- Upright wall in a robot's body. It joins floor, head tray and tower column, and carries electronics on both faces. 300 a year.
- Datum: x to the robot's left of its midline, z above the floor plate, and the column's rear face, on which the wall lies.
- Column: M5 at x 142, z 28, 156 and 286. It can push 120 N sideways at a screw.
- Floor: M5 at x −150 and 28, 15 behind the datum face.
- Tray: underside at z 332, M5 at x −140 and 70, 13 ahead of the face. Beyond x 119 keep below z 325.
- Front face: computer, 1.1 kg, M4 on 130 × 110 round (−85, 86); network switch, M4 90 apart round (−105, 236).
- Rear face: boards with M3 on 120 × 80 round (−72, 86) and 110 × 50 round (0, 222).
- Leads cross between the faces.

A flat wall with many holes and two flanges suits laser and brake. I use 5052 sheet, 2 thick, because it bends without cracking and is stiff enough in its own plane. The column's 120 N on one M5 screw presses with 120 / (5 × 2) = 12 MPa.

The wall is 332 wide and 332 high. Its lower flange turns 24 to the rear, over the floor's screws, so they can be driven from behind once the wall is in. The upper flange turns 24 forward under the tray and holds pressed-in nuts, as nobody can reach a loose nut there. Beyond x 119 the flange and the top 8 of the wall are cut away.

The boards stand on pressed-in standoffs. A window of 50 × 130 round (87, 91) lets the leads through, beside the computer and clear of the column's screws. Pairs of small slots next to it take cable ties.

The model, in CadQuery:

```python
"""Rear bulkhead, where it stands in the robot: x as in the brief, y to the rear, z above the ground.

The column's rear face is at y 105, and the floor plate's top at z 244.
"""

import cadquery as cq

FAR = 2000  # reach of a through cut
HALF_WIDTH = 226
RING_Z = 244
REAR_PANEL_Z = 466
CLEAR = {3: 3.4, 4: 4.5, 5: 5.5, 6: 6.6, 8: 9, 10: 10.5}
CLINCH = {4: (5.4, 7.9, 2), 5: (6.4, 8.7, 2), 6: (8.7, 11, 4)}  # shank, body, height
STANDOFF_D = 4.2
NAV_HOLES = (130, 110)
SWITCH_HOLES = (90, 0)
BOARD_EDGE = 5
CONTROL_BOARD = (130, 90)
SIGNAL_BOARD = (120, 60)
SHEET = 2
TRAY_TOP = 578
NOTCH_X = 119
BULKHEAD_X, BULKHEAD_FLANGE = (-172, 160), 24
TIE_SLOT = (3, 6, 1)
COMPUTER_X = -85
RAIL = 40
RAIL_X = 142
RAIL_Y = 85

BULKHEAD_Y = RAIL_Y + RAIL / 2  # inner face
FLOOR_BOLTS = [(x, BULKHEAD_Y + 15) for x in (-150, 28)]
TRAY_BOLTS = [(x, BULKHEAD_Y - 13) for x in (-140, 70)]
BULKHEAD_BOLTS = [(RAIL_X, z) for z in (272, 400, 530)]
NAV_SEAT = (COMPUTER_X, 330)
SWITCH_SEAT = (-105, 480)
CONTROL_SEAT = (-72, 330)
SIGNAL_SEAT = (0, REAR_PANEL_Z)
BULKHEAD_WAY = ((87, 335), (50, 130, 15))  # middle and size
BULKHEAD_TIES = [(-85, 415), (-85, 545)]
WINDOW_TIES = [(46, z) for z in (296, 322, 380)]

web = cq.Workplane("XZ", origin=(0, BULKHEAD_Y, 0))


def window(places, width, height, radius, depth=6):
    """Cutters with rounded corners that reach so far each way from the web's inner face."""
    return web.pushPoints(places).rect(width, height).extrude(depth, both=True).edges("|Y").fillet(radius)


def pierce(body, seat, size, d):
    """Four holes through the web about a seat."""
    return body.copyWorkplane(web.center(*seat)).rarray(*size, 2, 2).hole(d)


def board_holes(size):
    return size[0] - 2 * BOARD_EDGE, size[1] - 2 * BOARD_EDGE


low, high = BULKHEAD_X
middle = (low + high) / 2
top = TRAY_TOP - SHEET
inner, outer = BULKHEAD_Y, BULKHEAD_Y + SHEET

# folded sheet
plate = (
    cq.Workplane("YZ", origin=(low, 0, 0))
    .polyline([
        (inner + BULKHEAD_FLANGE, RING_Z),
        (inner, RING_Z),
        (inner, top - SHEET),
        (outer - BULKHEAD_FLANGE, top - SHEET),
        (outer - BULKHEAD_FLANGE, top),
        (outer, top),
        (outer, RING_Z + SHEET),
        (inner + BULKHEAD_FLANGE, RING_Z + SHEET),
    ])
    .close()
    .extrude(high - low)
)
# bends, with an inside radius of one thickness
for y, z, radius in (
    (inner, top - SHEET, SHEET),
    (outer, top, 2 * SHEET),
    (outer, RING_Z + SHEET, SHEET),
    (inner, RING_Z, 2 * SHEET),
):
    plate = plate.edges(cq.selectors.NearestToPointSelector((middle, y, z))).fillet(radius)

# notch in the top corner
plate = plate.cut(
    cq.Workplane("XY")
    .box(HALF_WIDTH, FAR, RAIL, centered=(False, True, False))
    .translate((NOTCH_X, 0, top - 4 * SHEET))
)

# window and tie slots
way, size = BULKHEAD_WAY
slot_w, slot_h, slot_r = TIE_SLOT
apart = 7
upright = [(x + s * apart / 2, z) for x, z in BULKHEAD_TIES for s in (-1, 1)]
level = [(x, z + s * apart / 2) for x, z in WINDOW_TIES for s in (-1, 1)]
plate = (
    plate.cut(window([way], *size))
    .cut(window(upright, slot_w, slot_h, slot_r))
    .cut(window(level, slot_h, slot_w, slot_r))
)

# bolts to the rails, the floor and the tray
plate = plate.copyWorkplane(web).pushPoints(BULKHEAD_BOLTS).hole(CLEAR[5])
plate = (
    plate.copyWorkplane(cq.Workplane("XY", origin=(0, 0, RING_Z + SHEET)))
    .pushPoints(FLOOR_BOLTS)
    .hole(CLEAR[5])
)
plate = (
    plate.copyWorkplane(cq.Workplane("XY", origin=(0, 0, top)))
    .pushPoints(TRAY_BOLTS)
    .hole(CLINCH[5][0])
)

# computer, switch and boards
plate = pierce(plate, NAV_SEAT, NAV_HOLES, CLEAR[4])
plate = plate.copyWorkplane(web.center(*SWITCH_SEAT)).rarray(SWITCH_HOLES[0], 1, 2, 1).hole(CLEAR[4])
plate = pierce(plate, CONTROL_SEAT, board_holes(CONTROL_BOARD), STANDOFF_D)
plate = pierce(plate, SIGNAL_SEAT, board_holes(SIGNAL_BOARD), STANDOFF_D)

result = plate
```
